A lifter that raises the lid of a wafer container hangs under a machine's ceiling. Four equal pillars hold its base plate below its top plate.

- The plates' facing surfaces are 86 mm apart. The pillars stand at x = ±85, y = ±50 mm from the lifter's axis.
- From above, an M6x25 screw passes 14 mm of sheet and plate.
- From below, an M6x20 screw passes 5.5 mm of plate under its head.
- The lifter weighs about 50 N. If the lid sticks, its cylinder pulls the base down with another 206 N.
- The guide rods must stay upright, so the plates must stay parallel.
- Filtered air, 20 to 25 °C; 80 a year.

Length matters here, not strength. The four pillars share 256 N, or 64 N each. On a 16 mm bar with an M6 hole that is 64 / 173 mm² = 0.4 MPa.

The diameter follows from the joint: 16 mm leaves 5 mm of metal round the thread and a broad ring for each plate to sit on. Drawn 6061 bar already has that diameter, so only the ends are machined. Both are faced square, to 86 mm, and all four pillars must match for the plates to stay parallel.

Each end is tapped M6, 18 mm deep. The upper screw enters by 11 mm and the lower by 14.5 mm, so neither bottoms. Chamfers of 0.5 mm keep burrs from lifting the ends off the plates. Anodising stops the bare aluminium from rubbing off.

The model, in FreeCAD:

```python
"""Lifter pillar."""

import FreeCAD as App
import Part
from FreeCAD import Vector

CEILING_Z = 1590
LEAD_IN = 0.5
LIFTER_T = 12
LIFTER_BASE_Z = 1492
PILLAR_L = CEILING_Z - LIFTER_T - LIFTER_BASE_Z
PILLAR_D = 16
PILLAR_THREAD = 18


def boss(d, z0, z1):
    return Part.makeCylinder(d / 2, z1 - z0, Vector(0, 0, z0))


part = boss(PILLAR_D, 0, PILLAR_L)
rims = [e for e in part.Edges if isinstance(e.Curve, Part.Circle)]
part = part.makeChamfer(LEAD_IN, rims)
part = part.cut(boss(6, 0, PILLAR_THREAD))
part = part.cut(boss(6, PILLAR_L - PILLAR_THREAD, PILLAR_L))

result = part
Part.show(result)
```
